High on a column, a roller chain runs level to an idler sprocket and then drops to a counterweight. An arm on each side holds the idler out behind the column. 120 a year, left and right together.

Datum: the upper fixing point, x to the front, z up.
- Fixing: two M16 screws at (0, 0) and (0, -100), through round spacers 50 mm across that hold the arm 95 mm off the column's side.
- The idler turns on an M16 screw at (-156, 0), on the column's side of the arm.
- The chain's plane is 25 mm from the arm's inner face.
- In a buffer stop each run of chain pulls with 2.2 kN: one forward, one down.
- Dust, no washing.

The downward pull of 2.2 kN at 156 mm wants to turn the arm: 343 N m. The two fixing screws, 100 mm apart, take that as a pair of 3.4 kN. The shape follows from the three points: an L with one leg to the idler and one down to the lower screw.

Both legs are 70 mm wide, which leaves 10 mm round the 50 mm spacers. A 35 mm radius fills the inner corner, where the legs would otherwise meet in a notch. At the upper hole that moment gives 21 MPa.

I choose 20 mm plate because the chain pulls beside the arm, not in it, and because the idler's M16 thread then has more than a diameter of length.

The arm is flat and its holes go right through, so one part serves both sides. It is laser cut from S235, drilled, tapped and painted black.

The model, in build123d:

```python
"""Idler arm, drawn lying flat about the upper fixing point: y here is the brief's z, and the plate's thickness runs along z."""

from collections import namedtuple
from build123d import *

Z = Vector(0, 0, 1)
LOW = (Align.CENTER, Align.CENTER, Align.MIN)
PITCH = {4: 0.7, 5: 0.8, 6: 1, 8: 1.25, 10: 1.5, 12: 1.75, 16: 2, 20: 2.5}
CLEARANCE = {4: 4.5, 5: 5.5, 6: 6.6, 8: 9, 10: 11, 12: 13.5, 16: 17.5, 20: 22}
COUNTERBORE = {5: 9.5, 6: 11, 8: 15, 10: 18}
PLATE_T = 20
IDLER_X = -236
ARM_X = -80
ARM_DROP = 100
ARM_R = 35
Holes = namedtuple("Holes", "kind d points along depth through screw sink pitch lead", defaults=[0])


def at(point, up=Z, ahead=None):
    """A place whose z points up and whose x points ahead."""
    return Plane(origin=point, x_dir=ahead, z_dir=up).location


def clear(screw, points, depth, along=-Z, sink=0):
    """Clearance holes for that screw, counterbored sink deep."""
    return Holes("plain", CLEARANCE[screw], points, along, depth, True, screw, sink, 0)


def tapped(screw, points, depth, along=-Z, through=True, pitch=None):
    return Holes("tap", screw, points, along, depth, through, screw, 0, pitch or PITCH[screw])


def pilot_hole(holes):
    """The drill that goes ahead of tap or reamer, and how deep its full diameter runs in a blind hole."""
    if holes.kind == "tap":
        return round(holes.d - holes.pitch + 0.01, 1), holes.depth + 2 * holes.pitch
    if holes.kind == "ream":
        return round(holes.d) - (0.2 if holes.d <= 13 else 0.5), holes.depth + 0.5
    return holes.d, holes.depth


def drill(patterns):
    """Cuts patterns of holes in the piece that is being built."""
    for holes in patterns.values():
        mouths = [at(point, holes.along) for point in holes.points]
        with Locations(*mouths):
            Cylinder(holes.d / 2, holes.depth, align=LOW, mode=Mode.SUBTRACT)
            if holes.sink:
                Cylinder(COUNTERBORE[holes.screw] / 2, holes.sink, align=LOW, mode=Mode.SUBTRACT)
            if holes.lead:
                Cone(holes.d / 2 + holes.lead, holes.d / 2 - holes.lead, 2 * holes.lead, align=LOW, mode=Mode.SUBTRACT)
        if not holes.through:
            d, depth = pilot_hole(holes)
            with Locations(*mouths):
                Cylinder(d / 2, depth, align=LOW, mode=Mode.SUBTRACT)
            with Locations(*[mouth * Pos(0, 0, depth) for mouth in mouths]):
                Cone(d / 2, 0, 0.3 * d, align=LOW, mode=Mode.SUBTRACT)


IDLER_ARM_HOLES = {"column": clear(16, [(0, 0, PLATE_T), (0, -ARM_DROP, PLATE_T)], PLATE_T),
                   "idler": tapped(16, [(IDLER_X - ARM_X, 0, PLATE_T)], PLATE_T)}

with BuildPart() as arm:
    with BuildSketch():
        SlotCenterPoint(((IDLER_X - ARM_X) / 2, 0), (0, 0), 2 * ARM_R)
        SlotCenterPoint((0, -ARM_DROP / 2), (0, 0), 2 * ARM_R)
        fillet(vertices().sort_by_distance((-ARM_R, -ARM_R))[0], ARM_R)
    extrude(amount=PLATE_T)
    drill(IDLER_ARM_HOLES)

result = arm.part
```
